This shaft carries a drone propeller and the motor's rotating bell at 30,000 rpm, with 14.5 N of lift and 0.17 N m of torque. From the motor's mounting face, it runs in two 684 bearings of 4 mm bore at 2 to 6 and 10 to 14 mm, whose inner rings are 5.6 mm across, takes the bell's 5.5 mm hub bore from 15.2 to 18.3 mm, then a 6.5 mm thick propeller hub with a 5.1 mm bore and an M5 x 0.8 nut 5.7 mm high. It must slide out by hand for new bearings yet be held in from below, by a screw and a washer that squeeze an O-ring of 1 mm cord to 0.8 mm against the lower bearing's inner ring, and a tumble may put 155 N sideways on its free end without bending it; make 1,200 a year.

The 4 mm bearings fix the thinnest section, so strength has to come from the steel. At the upper bearing's centre a 155 N blow on the tip gives 155 x 19.3 / 6.2 = about 480 MPa. Turned 42CrMo4, hardened and tempered to about 900 MPa yield, leaves a factor of nearly two. A 0.08 mm fillet, held to 0.1 mm at most, eases the corner at the journal's upper end. A 684's corner may be as small as 0.1 mm, so a 0.15 mm fillet would be up to 0.05 mm too large, and the inner ring would ride on it instead of the collar. So small a fillet more than doubles the stress at its skin, from 155 x 17.3 / 6.2 = about 430 MPa; a blow may make the skin yield there, but the section behind it holds and the shaft stays straight.

The journal is ground to 3.988 mm, so it slides. A 5.4 mm collar rests on the inner ring without touching the outer one. Above it a 7 mm flange stops the bell, which is pressed on a 5.53 mm seat.

The M5 stud ends at 31.3 mm, 0.8 mm above the nut. A 2.5 mm bore, 15 mm deep from the top, saves about 0.6 g and stops above the journal. An M2 thread in the foot takes the screw that keeps the shaft in.

The part in build123d (millimetres):

```python
"""Motor shaft."""

from build123d import *

M2 = 2
M2_CORE = 1.6
LEAD_IN = 0.3
TUBE_TOP = 14
BEARING_BORE = 4
JOURNAL_FILLET = 0.08  # 0.1 at most, the smallest corner that a 684 bearing may have
LOW_BEARING_Z = 2
WEB_Z = 15.2
SEAT_Z = 18.3
HUB_BORE = 5.5
STUD_D = 5
SHAFT_TOP = 31.3
FLANGE_D, FLANGE_Z, HUB_GRIP, COLLAR_D = 7, 14.4, 0.03, 5.4
JOURNAL_PLAY = 0.012
O_RING_ROOM = 0.8
SHAFT_FOOT = LOW_BEARING_Z - O_RING_ROOM
END_THREAD, END_HOLE, SHAFT_HOLLOW_D, SHAFT_HOLLOW = 5, 6.5, 2.5, 15
ON_FLOOR = (Align.CENTER, Align.CENTER, Align.MIN)
HANGING = (Align.CENTER, Align.CENTER, Align.MAX)


def turned(profile):
    """The half section (r, z) of a round piece."""
    with BuildSketch(Plane.XZ) as half:
        Polygon(*profile, align=None)
    return half.sketch


journal, seat, stud = (BEARING_BORE - JOURNAL_PLAY) / 2, (HUB_BORE + HUB_GRIP) / 2, STUD_D / 2
with BuildPart() as shaft:
    revolve(turned([(0, SHAFT_FOOT), (journal - 0.2, SHAFT_FOOT), (journal, SHAFT_FOOT + LEAD_IN), (journal, TUBE_TOP), (COLLAR_D / 2, TUBE_TOP), (COLLAR_D / 2, FLANGE_Z),
                    (FLANGE_D / 2, FLANGE_Z), (FLANGE_D / 2, WEB_Z), (seat, WEB_Z), (seat, SEAT_Z - 0.6), (stud, SEAT_Z - 0.1),
                    (stud, SHAFT_TOP - 0.5), (stud - 0.5, SHAFT_TOP), (0, SHAFT_TOP)]), Axis.Z)
    fillet(shaft.edges().filter_by(GeomType.CIRCLE).filter_by_position(Axis.Z, TUBE_TOP - 0.01, TUBE_TOP + 0.01).sort_by(SortBy.RADIUS)[0], JOURNAL_FILLET)
    with Locations((0, 0, SHAFT_TOP)):
        Cylinder(SHAFT_HOLLOW_D / 2, SHAFT_HOLLOW, align=HANGING, mode=Mode.SUBTRACT)
    with Locations((0, 0, SHAFT_FOOT)):
        Cylinder(M2 / 2, END_THREAD, align=ON_FLOOR, mode=Mode.SUBTRACT)
        Cylinder(M2_CORE / 2, END_HOLE, align=ON_FLOOR, mode=Mode.SUBTRACT)

result = shaft.part
```
